A surgeon holds this handle for hours and pushes it with up to 25 N; it hangs from a metal core and houses a finger lever for the instrument's jaws. From the handle's centre (z up, x toward the surgeon), the core is 30 mm across from z = 6 to 55 with a 48 mm flange at z = 52 to 55 and three M3 screws at radius 21, and an encoder board of 16 x 26 mm, whose corners reach 16 mm from the axis, hangs below it with a lead that needs room to z = -10. The lever is 12 mm wide and swings 40° on a 3 mm pin at x = -15, z = -22, against a 9 mm spring that stands on z = -52 at x = -3; a Hall sensor sits beside its hub, a 9 x 4.5 mm hand sensor looks out toward -y at z = -45, a ribbon comes down from the top at x = 20 and a 4.5 mm cable leaves below at y = 11.5, with four handles needed a year, two for each hand.

So many pockets in one body suit printing, and PETG is a tough plastic for it. At the top, 25 N on the far end gives 25 x 0.124 = 3.1 N m; whether the slotted wall carries that for years is to be tested.

The body is 42 mm across and 130 mm long. A 66 mm foot keeps the hand from sliding off and is the base on which the handle is printed upright. The collar widens to 54 mm to enclose the core's flange, and two ledges beside it, at -45° and +45° about z, carry the right thumb and the left. A single ledge at -45° would leave the left hand without a rest: its thumb lies 90° further round, where that ledge reaches only 18 mm from the axis and stays inside the collar's 27 mm. With both, all four handles are alike. The ledge that a hand doesn't use stands out only above z = 31, where the collar widens too, and so lies above the 42 mm part that the palm holds.

A 33 mm bore clears core and encoder board. Below it, a 12.8 mm slot takes the lever with 0.4 mm a side, and a round seat holds the spring. The pin's hole is reamed after printing. A ledge places the Hall sensor, and the cable passes the lever in a hole of its own. The ribbon's channel leads it past the core and ends at z = -4; from there its 2.4 mm leads run down the lever's slot. The lever's tail swings out to x = 11.6 and the slot ends at x = 16.5, so they have 4.9 mm and must be bonded to the end wall. Three 4 mm holes under the flange take threaded inserts, since screws would soon strip printed threads.

The model, in CadQuery:

```python
"""Grip."""

import cadquery as cq

GROMMETS = (9, 14, 20)  # holes for cables
PLATE = 8
GRIP_R, GRIP_FOOT_R, GRIP_COLLAR_R, GRIP_Z = 21, 33, 27, (-72, 58)
CORE_FLANGE = 52
CORE_SCREW_R = 21
TRIGGER_AT = (-15, -22)
TRIGGER_W = 12
SPRING_X = 12
SPRING_Z = (-52, -19)
HALL_AT = (-13.7, -4, -29)
PRESENCE_Z = -45
GRIP_LEAD = (0, 11.5)
BASE = (True, True, False)


def outline(corners):
    """A sketch through (x, y) or (x, y, corner radius)."""
    points = [c[:2] for c in corners]
    sketch = cq.Sketch().polygon(points + points[:1])
    for x, y, r in (c for c in corners if len(c) == 3):
        sketch = sketch.vertices(cq.selectors.NearestToPointSelector((x, y, 0))).fillet(r).reset()
    return sketch


(low, top), r, (px, pz) = GRIP_Z, GRIP_R, TRIGGER_AT
section = [(0, low), (GRIP_FOOT_R, low), (GRIP_FOOT_R, low + 2.5), (r, low + 7, 9), (r, 31, 6), (GRIP_COLLAR_R, 39, 4), (GRIP_COLLAR_R, top), (0, top)]
part = cq.Workplane("XZ").placeSketch(outline(section)).revolve(360, (0, 0, 0), (0, 1, 0))

ledge = (
    cq.Workplane("XY", origin=(0, 0, 30))
    .ellipse(r - 1, 12)
    .workplane(offset=12)
    .center(8, 0)
    .ellipse(25, 19)
    .workplane(offset=10)
    .ellipse(24, 18)
    .loft(ruled=True)
)  # thumb ledge
for thumb in (-45, 45):  # the right hand's and the left's
    part = part.union(ledge.rotate((0, 0, 0), (0, 0, 1), thumb))

part = (
    part
    .cut(cq.Workplane("XY", origin=(0, 0, top)).circle(48.8 / 2).extrude(CORE_FLANGE - top))
    .cut(cq.Workplane("XY", origin=(0, 0, top)).circle(33 / 2).extrude(-(top + 10)))  # with room for the encoder's lead under its board
    .cut(cq.Workplane("XY", origin=(0, 0, CORE_FLANGE)).polarArray(CORE_SCREW_R, 60, 360, 3).circle(4 / 2).extrude(-7))
    .cut(cq.Workplane("XY", origin=(0, 0, SPRING_Z[0] + 4)).box(33, TRIGGER_W + 0.8, 56, centered=BASE))
)

# ledge for the Hall sensor
hall_x = HALL_AT[0] + 1.7
part = part.union(
    cq.Workplane("XY", origin=(hall_x - 5, HALL_AT[1] + 2 - 5, SPRING_Z[0]))
    .box(5, 5, HALL_AT[2] - SPRING_Z[0], centered=False)
)
# way of its lead, past the lever
part = part.cut(
    cq.Workplane("XY", origin=(hall_x, -TRIGGER_W / 2 - 3.4, HALL_AT[2] - 4.5))
    .box(28, 3.4, 4.5, centered=False)
)

# seat of the spring
part = part.cut(cq.Workplane("XY", origin=(px + SPRING_X, 0, SPRING_Z[0])).circle(9.4 / 2).extrude(4))

part = part.cut(cq.Workplane("XY", origin=(-r, 0, pz - 5)).box(12, TRIGGER_W + 0.8, 21, centered=BASE))
for y in (-r, r):
    part = part.cut(cq.Workplane("XY", origin=(px - 4, y, pz)).box(15, 2 * r - 20, 8))  # flats for the lever's pin
part = part.cut(cq.Workplane("XZ", origin=(px, r, pz)).circle(3 / 2).extrude(2 * r))

lead = cq.Workplane("XY", origin=(*GRIP_LEAD, low))
part = part.cut(lead.circle(6.5 / 2).extrude(-low))
part = part.cut(
    cq.Workplane("XY", origin=(*GRIP_LEAD, low)).circle(GROMMETS[0] / 2).extrude(PLATE + 0.5)
)

# way of the ribbon
part = part.cut(
    cq.Workplane("XZ")
    .polyline([(10, -4), (18.2, -4), (18.2, 34), (22, 42), (22, top), (10, top)])
    .close()
    .extrude(4.5, both=True)
)

part = part.cut(
    cq.Workplane("XZ", origin=(0, -TRIGGER_W / 2, PRESENCE_Z)).slot2D(9.2, 4.7, 90).extrude(r)
)

result = part
```
